This plate backs up the gate of a vacuum valve: balls push it onto a fixed seat. Datum: its axis at the ball face, y up.

- Seat: a flat ring, 100 to 116 mm, 5 mm behind the ball face when shut. It varies from body to body and must be matched within 0.02 mm.
- Balls: 24 of 8 mm, on a 96 mm circle at 26 equal places from the top, top and bottom left out. From shut they move up 6.5 mm and let the plate draw in 0.9 mm; on closing, the last 0.4 mm works against 1,300 N.
- Load: up to 135 N on the most loaded ball.
- Dowels: 6 mm, at y = ±24, reaching 4.7 mm in, sliding.
- Leaf spring: 88 x 32 mm, 1 mm thick, 8 mm wide at its tips. It pulls the plate inward from behind, bearing 82 mm apart, and bows through it.
- Vacuum, no grease. 800 a year.

Since the balls press on it with up to 2.7 GPa, the whole plate is hardened 440C. It is a turned disc, 118 mm across, milled while soft. Grinding comes last and brings the 5 mm thickness to the measured body.

Shut balls stand on the ground face, 0.9 mm past their ramps, and cannot be pushed back. From 1.2 mm on, the tracks' centre lines fall 0.4 mm in 3.3 mm, where the seal resists, and 0.5 mm in the last 2 mm.

A window of 82 x 33 mm lets the spring bow through, and also lets gas pass. At its ends, ledges sunk 2.5 mm into the back take the spring's tips, so they stay below the face that meets the seat. The ledges end 45.5 mm from the centre, inside the seat's ring. Their corners have a 0.5 mm radius against cracks in hardening.

The dowel holes are 6.1 mm and go right through, as the dowels nearly reach the back.

CAD program (CadQuery, mm):

```python
"""Counterplate. The inner face is z = 0; the leaf spring rests on two ledges and bows in through a window, which also vents the body."""

from math import cos, radians, sin
import cadquery as cq

QUENCH_R = 0.5  # inside corners of hardened pieces
SEAT_SPAN = 28
GATE_D = 118
GATE_Y = 7
COUNTER_WEB = 2.5
COUNTER_LIFT = 0.9
OVERRUN = 6.5
BALL_D, BALL_CIRCLE, BALL_PLACES = 8, 96, 26  # each bears on a second ball at the gate: at the mean load 3.3 GPa between them when shut, 3.9 with an atmosphere against the gate
TRACK_D, RAMP, RAMP_RISE, LAND = 10, 3.3, 0.4, 1.2  # LAND is where a track's centre line starts to fall; the ramp meets the ground face 0.9 from the shut ball
SLIDER_W = 11
SLIDER_DOWELS = [(0, 24), (0, -24)]
SOCKET_D = 6.1
LEAF_L = 88
LEAF_W = 32
LEAF_TIP = 8
LEAF_SPAN = 82
COUNTER_Y = 2 * BALL_D - GATE_Y
COUNTER_T = SEAT_SPAN / 2 - COUNTER_Y  # ground last, to match the measured body within 0.02
LEAF_WINDOW, LEAF_LEDGES = (LEAF_SPAN, LEAF_W + 1, 10), (LEAF_L + 3, LEAF_TIP + 4, 3.5)


def polar(r, angle):
    return r * cos(radians(angle)), r * sin(radians(angle))


def circle_of(d, count, start=0):
    return [polar(d / 2, start + 360 * k / count) for k in range(count)]


BALLS = [(x, up) for x, up in circle_of(BALL_CIRCLE, BALL_PLACES, 90) if abs(x) > SLIDER_W / 2]


def rounded_block(length, width, corner_r, top):
    """A block COUNTER_T high under z = top, with rounded upright edges."""
    return (
        cq.Workplane("XY", origin=(0, 0, top - COUNTER_T))
        .box(length, width, COUNTER_T, centered=(True, True, False))
        .edges("|Z")
        .fillet(corner_r)
    )


def track_path(lift):
    """Centre line (y, z) of a ball track over an inner face: the gentle ramp that squeezes, then the steep one to the pocket."""
    return [(LAND, TRACK_D / 2), (LAND + RAMP, TRACK_D / 2 - RAMP_RISE), (OVERRUN, TRACK_D / 2 - lift)]


def ball_track(lift):
    brow, bend, pocket = (cq.Vector(0, y, z) for y, z in track_path(lift))
    gentle, steep, runs = (bend - brow).normalized(), (pocket - bend).normalized(), []
    r = TRACK_D / 2
    k = r * sin(radians(45))
    for a, b in ((brow - gentle, bend + gentle * 0.5), (bend - steep, pocket)):
        length = (b - a).Length
        runs.append(
            cq.Workplane(cq.Plane(origin=a, xDir=b - a, normal=(1, 0, 0)))
            .moveTo(-r, 0)
            .threePointArc((-k, k), (0, r))
            .lineTo(length, r)
            .threePointArc((length + k, k), (length + r, 0))
            .close()
            .revolve(360, (0, 0, 0), (1, 0, 0))
        )
    return runs


ledges = rounded_block(*LEAF_LEDGES, top=-COUNTER_WEB).faces(">Z").edges().fillet(QUENCH_R)
window = rounded_block(*LEAF_WINDOW, top=0)

plate = (
    cq.Workplane("XY")
    .circle(GATE_D / 2)
    .extrude(-COUNTER_T)
    .edges("%CIRCLE")
    .chamfer(0.5)
    .cut(ledges)
    .cut(window)
)
plate = cq.Workplane("XY").add(plate.val()).pushPoints(SLIDER_DOWELS).hole(SOCKET_D)

for run in ball_track(COUNTER_LIFT):
    for x, y in BALLS:
        plate = plate.cut(run.translate((x, y, 0)))

result = plate
```
